Between an airbrush's trigger and its needle guide sits a small lever that turns the trigger's swing into a 2.3 mm push. Its foot stands in a pocket whose front wall is the datum: 2.4 long, 4 wide with 1.1 mm corners, and 3.65 deep below the needle's axis; above that it moves in a 4.4 mm slot. The guide's flat front face, 5 mm high and 4.2 mm wide between its flats, waits 1.8 behind the datum, and the 1.2 mm needle runs along the axis. The trigger pivots 1.95 ahead of the datum and 2.2 below the axis; its flat back, 1.7 behind its centreline, leans 9° forward at rest and swings back 28°. A rough finger puts 48 N on the lever where the trigger touches it, 7.2 mm from that pivot. Make 200,000 a year, to be dropped in from above.

A bent strip does this without a pin. It is stamped and formed from 0.8 mm stainless 420 in a progressive die, then hardened and tumbled.

The foot is 1.7 mm wide, to bear on the 1.8 mm of flat wall between the pocket's corners. From there the strip leans back, bends 60° into a rounded belly that pushes the guide, and bends again so that a rounded tip meets the trigger. Round contacts keep working as the strip and the trigger change angle, while the guide slides straight.

The strip is 3.9 mm wide and can shift 0.25 mm each way in the slot. Its 1.7 mm eye gives the needle the same 0.25 mm, so the strip can't push it sideways.

The eye leaves two sides of 1.1 x 0.8 mm. The 48 N acts about 3.7 mm from the belly, which gives 177 N·mm / 0.235 mm³, or about 750 MPa in a straight strip. The belly's middle radius, 1.6 mm, is only twice the thickness, and that raises the stress by a fifth at the inside of the bend, to about 900 MPa. That is why the strip is hardened.

The part in CadQuery (millimetres):

```python
"""Rocker: its origin is the middle of its foot's end, 0.4 behind the datum wall and 3.5 below the needle's axis; X runs rearward and Z up."""

from math import cos, radians, sin
import cadquery as cq

STUB_X = 39.2
SLOT_W = 4.4
PIVOT_Z = -2.2
ROCKER_X = 41.15  # the wall that the rocker's foot bears on
TRIGGER_LEAN = 9
STEM_D = 3.4
ROCKER_T = 0.8
ROCKER_W = SLOT_W - 0.5
ROCKER_R = 1.2
ROCKER_LEAN, LOWER_LEG, BELLY_BEND = 11, 5.2, 60
TIP_BEND, TIP_LEG = 54, 1.5
FOOT_X, FOOT_Z, FOOT_W, FOOT_H = ROCKER_X + ROCKER_T / 2, -3.5, 1.7, 2
EYE_W, EYE_BELOW, EYE_ABOVE, ROCKER_CORNER = 1.7, 2.5, 0.8, 0.4  # the eye runs through the belly and on into both legs
BEND_R = ROCKER_R + ROCKER_T / 2
FOOT = cq.Vector(FOOT_X - STUB_X, FOOT_Z - PIVOT_Z)  # from the trigger's foot


def heading(lean):
    """Upward, leaning rearward by so many degrees."""
    return cq.Vector(sin(radians(lean)), cos(radians(lean)))


BELLY_CENTRE = heading(ROCKER_LEAN) * LOWER_LEG - heading(ROCKER_LEAN + 90) * BEND_R
UPPER_LEAN = ROCKER_LEAN - BELLY_BEND
TIP_LEAN = UPPER_LEAN + TIP_BEND
STEM_BACK = heading(90 - TRIGGER_LEAN)
KNEE = FOOT + BELLY_CENTRE + heading(UPPER_LEAN + 90) * (2 * BEND_R)
UPPER_LEG = (STEM_D / 2 + ROCKER_R + ROCKER_T - KNEE.dot(STEM_BACK)) / heading(UPPER_LEAN).dot(STEM_BACK)  # reaches the stem


def rocker_leg(lean):
    """The middle plane of a leg, from where it leaves the belly."""
    origin = BELLY_CENTRE + heading(lean + 90) * BEND_R
    down, normal = heading(lean + 180), heading(lean + 90)
    return cq.Plane(
        origin=(origin.x, 0, origin.y),
        xDir=(down.x, 0, down.y),
        normal=(normal.x, 0, normal.y),
    )


def beside(point, lean, offset):
    """A point of the strip's outline, square to its middle line."""
    p = point + heading(lean + 90) * offset
    return (p.x, p.y)


# the strip's middle line, from the foot to the tip
foot = cq.Vector(0, 0)
lower = heading(ROCKER_LEAN) * LOWER_LEG
belly = BELLY_CENTRE + heading(UPPER_LEAN + 90) * BEND_R
upper = belly + heading(UPPER_LEAN) * UPPER_LEG
bend = upper + (heading(UPPER_LEAN + 90) - heading(TIP_LEAN + 90)) * BEND_R
tip = bend + heading(TIP_LEAN) * TIP_LEG
half = ROCKER_T / 2

rocker = (
    cq.Workplane("XZ")
    .moveTo(*beside(foot, ROCKER_LEAN, half))
    .lineTo(*beside(lower, ROCKER_LEAN, half))
    .tangentArcPoint(beside(belly, UPPER_LEAN, half), relative=False)
    .lineTo(*beside(upper, UPPER_LEAN, half))
    .tangentArcPoint(beside(bend, TIP_LEAN, half), relative=False)
    .lineTo(*beside(tip, TIP_LEAN, half))
    .lineTo(*beside(tip, TIP_LEAN, -half))
    .lineTo(*beside(bend, TIP_LEAN, -half))
    .tangentArcPoint(beside(upper, UPPER_LEAN, -half), relative=False)
    .lineTo(*beside(belly, UPPER_LEAN, -half))
    .tangentArcPoint(beside(lower, ROCKER_LEAN, -half), relative=False)
    .lineTo(*beside(foot, ROCKER_LEAN, -half))
    .close()
    .extrude(ROCKER_W / 2, both=True)
)

eye_below = cq.Sketch().rect(2 * EYE_BELOW, EYE_W).vertices().fillet(ROCKER_CORNER).reset()
eye_above = cq.Sketch().rect(2 * EYE_ABOVE, EYE_W).vertices().fillet(ROCKER_CORNER).reset()
foot_sides = (
    cq.Sketch()
    .push([(LOWER_LEG, -(ROCKER_W + FOOT_W) / 2), (LOWER_LEG, (ROCKER_W + FOOT_W) / 2)])
    .rect(2 * FOOT_H, ROCKER_W)
    .reset()
    .vertices()
    .fillet(ROCKER_CORNER)
    .reset()
)

for lean, sketch in (
    (ROCKER_LEAN, eye_below),
    (ROCKER_LEAN, foot_sides),
    (UPPER_LEAN, eye_above),
):
    rocker = rocker.cut(
        cq.Workplane(rocker_leg(lean)).placeSketch(sketch).extrude(ROCKER_T, both=True)
    )

result = rocker
```
